An 18 g battery pack hangs under a mini drone's floor, and its lid is what it hangs by. Design that lid; we need 200,000 a year.

In mm from the rotor-pattern centre, y rearward, z up from the ground:

- Drone: a channel with walls at x ±13.3, which end at z 14.6, and a roof at z 18.4. Six lips reach in to x ±12.3, tops at z 17.1, each 1.1 thick and 6 long, centred at y −7, 14 and 34. The pack slides forward along them by hand and must refuse to enter tail first.
- Case: meets you at z 13.6, x ±14.2, y −12 to 49. Its tail corners are cut at 45° from (±14.2, 42.3) to (±8.5, 48), and its end bows out between them. Screw pilots for 1.4 screws at (±9.8, 2.3) and (±5, 43.4).
- Inside: a charge board with its top at z 9.0, edges at x ±12.1 and front at y −11, to be held down. The cell's top is at z 11.8 under 2 of soft foam, 14 × 24 and centred at y 23.5, to be pressed lightly.
- Front: close round a USB-C receptacle, 8.94 × 3.26 at x −5.5, and a socket 6 wide and 3.3 high at x 7.7, both standing on the board. The case's front wall is open for them from x −10.12 to 10.85 above z 8.85, and the opening's sides lean out by 3°.
- A charging lamp at (−1.5, 2.9) must show through. A label, 15 × 26, goes on top.

The lips fix most of the shape. The lid's raised middle is 12.1 mm to each side, and rails along its top reach out to 13.1 mm. That gives 0.2 mm of play at every face but the lips' undersides, which clear by 1.6 mm, and 0.8 mm of rail over each lip, plenty for 18 g. Ramps under the rails' noses help the user find the way in.

Near the tail a block closes each groove. If the pack comes the wrong way round, the block meets the first lip and stops it.

The part is injection moulded in polypropylene, 0.8 mm thick, light and tough in a fall. The grooves under the rails can't be drawn straight, so the mould has two slides.

Inside, two ribs hold down the charge board's edges, and two more press the foam by 0.6 mm. An apron at the front closes the gap over and between the sockets. The screw heads sink into wells, clear of the channel's roof. A dimple thins the wall to 0.5 mm over the lamp, and the label has a shallow recess.

The part in CadQuery (millimetres):

```python
"""Battery lid."""

import math
import cadquery as cq

WALL = 0.8  # PP shells
DRAFT, BOSS_DRAFT = 1, 1.4
SHUT_DRAFT = 3  # on the sides of the opening in the case's front wall, which the apron fits
FLOOR_Z = 18.4
TAIL_CORNER, TAIL_Y = (8.5, 49), 49.9
CLEAR_D = 1.6
WELL_D = 3.1
BELLY_Z, PACK_Y, PACK_SEAM_Z, PACK_TOP = 3, -12, 13.6, 18.2
TUNNEL_X = 13.3
LIP_X = 12.3
LIP_Z = 17.1
RAIL_PLAY = 0.2
RAIL_END_Y = 40
RAMP_L = 2
RAMP_H = 0.6
RAIL_STOP_L = 2
LABEL_W = 15
LABEL_L = 26
LABEL_Y = 19
PACK_SCREWS, PACK_SEAT_Z = [(9.8, 2.3), (5, 43.4)], 15.8
CELL_T = 8
CELL_Y = 23.5
FOAM_T = 2
CONTACT_X = 7.7
CONTACT_W = 6
USB_X, USB_W, USB_H, PORT_PLAY = -5.5, 8.94, 3.26, 0.15  # a USB-C receptacle
PCB_T = 0.8
CHARGER_FRONT = -11
CHARGER_Z = 8.2
CHARGE_LAMP = (-1.5, 2.9)


def slab(x0, x1, y0, y1, z0, z1, draft):
    """A block from its root at z0 to its tip at z1, which is smaller by the draft."""
    width, length, lean = abs(x1 - x0), abs(y1 - y0), abs(z1 - z0) * math.tan(math.radians(draft))
    return (
        cq.Workplane("XY", origin=((x0 + x1) / 2, (y0 + y1) / 2, z0))
        .rect(width, length)
        .workplane(offset=z1 - z0)
        .rect(width - 2 * lean, length - 2 * lean)
        .loft(ruled=True)
    )


def pin(x, y, z0, z1, d, draft=0):
    """A round boss or hole from its root at z0 to its tip at z1."""
    root, way, high = cq.Vector(x, y, z0), cq.Vector(0, 0, z1 - z0), abs(z1 - z0)
    if draft:
        solid = cq.Solid.makeCone(d / 2, d / 2 - high * math.tan(math.radians(draft)), high, root, way)
    else:
        solid = cq.Solid.makeCylinder(d / 2, high, root, way)
    return cq.Workplane(obj=solid)


def lean_over(high):
    """How far a side of the case's front opening leans over that height."""
    return high * math.tan(math.radians(SHUT_DRAFT))


def paired(*spots):
    return [(side * x, y) for x, y in spots for side in (1, -1)]


def tail_outline(z, half, forward, front, wall=0):
    """A plan with the tail's bevelled corners and bowed end, moved forward."""
    half, x, y = half - wall, TAIL_CORNER[0] - 0.4 * wall, TAIL_CORNER[1] - forward - 1.05 * wall
    points = [(-x, y), (-half, y + x - half), (-half, front + wall), (half, front + wall), (half, y + x - half), (x, y)]
    return (
        cq.Workplane("XY", origin=(0, 0, z))
        .polyline(points)
        .threePointArc((0, TAIL_Y - forward - 1.05 * wall), points[0])
        .close()
        .val()
    )


PORT_EDGES = (USB_X - USB_W / 2 - PORT_PLAY, USB_X + USB_W / 2 + PORT_PLAY, CONTACT_X - CONTACT_W / 2 - PORT_PLAY, CONTACT_X + CONTACT_W / 2 + PORT_PLAY)
PORT_SILL_Z = CHARGER_Z + PCB_T - PORT_PLAY
CELL_TOP = BELLY_Z + WALL + CELL_T


def lid_body(wall=0):
    """The lid's raised middle; with a wall, the room in it."""
    plans = [
        tail_outline(z, LIP_X - RAIL_PLAY - lean, 0.95 + 1.5 * lean, PACK_Y + 0.05 + lean, wall)
        for z, lean in ((PACK_SEAM_Z - wall, 0), (PACK_TOP - wall, 0.08))
    ]
    return cq.Workplane(obj=cq.Solid.makeLoft(plans, True))


rail_x, rail_z, nose = TUNNEL_X - RAIL_PLAY, LIP_Z + RAIL_PLAY, PACK_Y + 0.6

flange = [tail_outline(PACK_SEAM_Z + rise, 14.2, 0.9, PACK_Y + 0.05, lean) for rise, lean in ((0, 0), (WALL, 0.03))]
lid = cq.Workplane(obj=cq.Solid.makeLoft(flange, True)).union(lid_body())

rail = [(rail_x - 1, nose), (rail_x, nose + 1.4), (rail_x, RAIL_END_Y)]
rails = (
    cq.Workplane("XY", origin=(0, 0, rail_z))
    .polyline([*rail, *[(-x, y) for x, y in rail[::-1]]])
    .close()
    .extrude(PACK_TOP - rail_z, taper=DRAFT)
)
lid = lid.union(rails)

# A ramp under each rail's nose, and a stop in each groove that meets the first lip if the pack comes tail first
ramp = (
    cq.Workplane("YZ", origin=(LIP_X - RAIL_PLAY - 0.05, 0, 0))
    .polyline([(nose, rail_z), (nose + RAMP_L + 0.5, rail_z), (nose, rail_z + RAMP_H - 0.15)])
    .close()
    .extrude(2)
)
lid = lid.cut(ramp).cut(ramp.mirror("YZ", (0, 0, 0)))
for side in (1, -1):
    lid = lid.union(slab(side * (LIP_X - 0.6), side * (rail_x + 0.06), RAIL_END_Y - RAIL_STOP_L, RAIL_END_Y + 0.1, PACK_SEAM_Z + WALL - 0.1, PACK_TOP, 0.6))

lid = lid.cut(lid_body(WALL))
for spot in paired(*PACK_SCREWS):
    lid = lid.union(pin(*spot, PACK_SEAM_Z, PACK_TOP - 0.2, WELL_D + 1.4, -0.6).intersect(lid_body(WALL / 2)))
for side in (1, -1):  # they hold the charge board down
    lid = lid.union(slab(side * 11.15, side * 12.05, CHARGER_FRONT + 1, -2, PACK_TOP - 0.2, CHARGER_Z + PCB_T, 0.6))
for y in (CELL_Y - 8, CELL_Y + 8):  # they press the cell's foam
    lid = lid.union(slab(-6, 6, y - 0.45, y + 0.45, PACK_TOP - 0.2, CELL_TOP + 0.7 * FOAM_T, 0.6))

# The apron closes the front wall over and between the two sockets
flare = lean_over(USB_H + 2 * PORT_PLAY) - 0.05
for x0, x1, z in (
    (PORT_EDGES[0] - flare, PORT_EDGES[3] + flare, CHARGER_Z + PCB_T + USB_H + PORT_PLAY),
    (PORT_EDGES[1], PORT_EDGES[2], PORT_SILL_Z),
):
    lid = lid.union(slab(x0, x1, PACK_Y + 0.07, CHARGER_FRONT - 0.08, PACK_SEAM_Z + 0.2, z, 0.6))

# The label's recess, and the dimple that the charging lamp shines through
label = cq.Workplane("XY", origin=(0, LABEL_Y, PACK_TOP - 0.1)).box(LABEL_W, LABEL_L, FLOOR_Z - PACK_TOP + 0.1, centered=(True, True, False))
lid = lid.cut(label).cut(pin(*CHARGE_LAMP, PACK_TOP - 0.3, FLOOR_Z, 1.4))

for spot in paired(*PACK_SCREWS):
    lid = lid.cut(pin(*spot, PACK_SEAT_Z, FLOOR_Z, WELL_D - 0.2, -BOSS_DRAFT))
    lid = lid.cut(pin(*spot, PACK_SEAM_Z, FLOOR_Z, CLEAR_D))

result = lid
```
